Twigs burn on this piece at the bottom of a camping stove's fire drum. It is the hottest part of the stove, at about 700 °C, and the user must be able to renew it without tools.

- The drum's bore is 97 mm. A lip at its bottom leaves an opening 89 mm across, and the piece rests on that lip.
- It must never jam in the bore when hot or drop through the opening.
- Air for the fire rises through it: at least 1,500 mm² of free area, none of it covered by the lip.
- Ash should fall through, but embers of 8 mm and more should stay.
- It carries a few newtons of fuel and some poking.
- 30,000 a year, plus spares.

A loose flat disc is enough: it lifts out by hand and is free to grow. It is stainless steel 304, 0.8 mm thick and 94 mm across. At 700 °C it grows about 1.2 mm, well inside the 3 mm of play in the bore. Pushed hard to one side, its far edge still laps the lip by 1 mm.

Sixty-one holes of 6 mm, one in the middle and four rings at 10 mm pitch, give about 1,725 mm², a quarter of the disc. The outermost holes end 43 mm from the centre, so even with the disc 1.5 mm off centre the lip covers none of them.

The webs are at least 4 mm, five times the thickness. That is ample for piercing all the holes and blanking the edge in one press stroke. Tumbling takes off the burrs.

CAD program (OpenSCAD, mm):

```openscad
// Grate.

$fn = 96;

GRATE_D = 94;
GRATE_T = 0.8;
GRATE_HOLE = 6;
GRATE_PITCH = 10;
GRATE_RINGS = 4;

module grate_holes() {
    circle(d = GRATE_HOLE);
    for (ring = [1 : GRATE_RINGS], k = [0 : 6 * ring - 1])
        rotate(60 * k / ring)
            translate([ring * GRATE_PITCH, 0])
                circle(d = GRATE_HOLE);
}

linear_extrude(height = GRATE_T)
    difference() {
        circle(d = GRATE_D, $fn = 256);
        grate_holes();
    }
```
